Once a stator slot is full of wire, its mouth has to be closed, so that no wire can reach the rotor or touch the tooth tips.
1. Mouth: 3 mm wide from 56 to 57 mm from the axis, then opening to 5.1 mm at 58 mm. From there the flanks spread by 5 degrees each.
2. From 58 mm outward the flanks carry 0.3 mm of insulation; the tips are bare steel.
3. The rotor turns inside, 110.5 mm across. Nothing may stand inside the 56 mm bore radius.
4. The core is 175 mm long; the insulation stands out 3 mm at each end.
5. 600 V DC link, 155 °C, soaked in resin afterwards.
6. 108,000 a year.

A solid stick would close the mouth but leave a short path for current at its edges, where the flank insulation ends. So I fold a strip into a U with a round back. The back bears on the tooth tips, and the legs run down inside the insulation to 63 mm from the axis. They overlap it by 5 mm, and current would have to creep that far round them to reach steel. At the slot's two ends the way is shorter: over the strip's cut edge and 3 mm back to the core, the same as the insulation itself leaves there.

The strip is class F laminate on PET film, 0.35 mm thick, formed and then cut to 181 mm, level with the insulation at both ends.

The crown rises a little into the mouth, to 56.6 mm from the axis. That is about 0.6 mm short of the bore and 1.3 mm clear of the rotor. The fold is springy, so it keeps its place until the resin sets.

The part in CadQuery (millimetres):

```python
"""Slot wedge. A folded strip that caps the wire in a slot, inside the liner on its flanks, and bears on the teeth's tips."""

import math
import cadquery as cq

STACK = 175
SLOTS = 36
TOOTH = 5
R_NECK = 58
R_WEDGE = 58.9
SLOT_ANGLE = 360 / SLOTS
LINER_T = 0.3
CUFF = 3
WEDGE_T, WEDGE_LAP = 0.35, 5  # the wedge's legs lie inside the liner, so the way from copper to iron round them is as long as their lap; at the ends it is as long as the cuff
R_LAP = R_NECK + WEDGE_LAP


def tan(degrees):
    return math.tan(math.radians(degrees))


def polar(r, degrees):
    return r * math.cos(math.radians(degrees)), r * math.sin(math.radians(degrees))


def slot_half(x, inset=0.0):
    """Half the width of a slot between parallel teeth, x from the axis."""
    return x * tan(SLOT_ANGLE / 2) - (TOOTH / 2 + inset) / math.cos(math.radians(SLOT_ANGLE / 2))


def both_sides(points):
    return [(x, -y) for x, y in points] + points[::-1]


def dome_radius(inset):
    """Of a circle about R_WEDGE that stays so far from both flanks."""
    return slot_half(R_WEDGE, inset) * math.cos(math.radians(SLOT_ANGLE / 2))


def dome(inset, end):
    dx, dy = polar(dome_radius(inset), 90 + SLOT_ANGLE / 2)
    return (
        cq.Workplane("XY")
        .polyline(both_sides([(R_WEDGE + dx, dy), (end, slot_half(end, inset))]))
        .threePointArc((R_WEDGE - dome_radius(inset), 0), (R_WEDGE + dx, -dy))
        .close()
        .extrude(STACK + 2 * CUFF)
    )


result = dome(LINER_T, R_LAP).cut(dome(LINER_T + WEDGE_T, R_LAP + 1))
```
